- Caps a port in the front of an oven's hood. It is taken off by hand tools a few times a year, to pass thermometers in.
- Datum: the port's middle on the hood's front face. The port is a 50 mm hole in 1.5 mm sheet.
- Four M3 nuts sit in the sheet on a 62 mm circle.
- A soft bung shuts the tube behind. Its knob ends 6 mm behind the hood's face.
- An M5 screw with a 9.5 mm head sits 50 mm above the port's middle.
- The oven behind runs at 180 °C, and the cover should stay comfortable to touch.
- It can be seen through a window and should look tidy. No load. 20 a year.

What the hand meets decides the material. Phenolic laminate conducts heat poorly and keeps its shape when warm, and its black surface needs no finish. Turned from plate, it needs no tooling.

The disc is 76 mm across and 5 mm thick. That covers the screw circle with 7 mm to spare and stays 7 mm clear of the M5 screw's head above. The front edge has a 1 mm chamfer, because laminate chips at a sharp corner.

On the back, a 49.6 mm spigot centres the cover in the port. It is 1.5 mm high, no more than the sheet's thickness, and so leaves 4.5 mm of air to the bung's knob. That gap also keeps heat from passing straight across. Four 4 mm holes for the M3 screws leave enough play for the nuts' places.

The part in CadQuery (millimetres):

```python
"""Port cover. Caps the port for the thermometers that map the oven. The bung in the tube keeps the heat from it."""

import cadquery as cq

LEAD_IN = 0.5
PORT_D = 50
PORT_COVER_D = 76
PORT_COVER_T = 5
PORT_SPIGOT = 1.5
PORT_PCD = 62

r, top, spigot = PORT_COVER_D / 2, PORT_COVER_T, PORT_D / 2 - 0.2
cover = (
    cq.Workplane("XY")
    .circle(r)
    .extrude(top)
    .faces(">Z")
    .edges()
    .chamfer(1)
)
pilot = (
    cq.Workplane("XY")
    .circle(spigot)
    .extrude(-PORT_SPIGOT)
    .faces("<Z")
    .edges()
    .chamfer(LEAD_IN)
)
cover = (
    cover.union(pilot)
    .faces(">Z")
    .workplane(origin=(0, 0, top))
    .polarArray(PORT_PCD / 2, 0, 360, 4)
    .hole(4)
)

result = cover
```
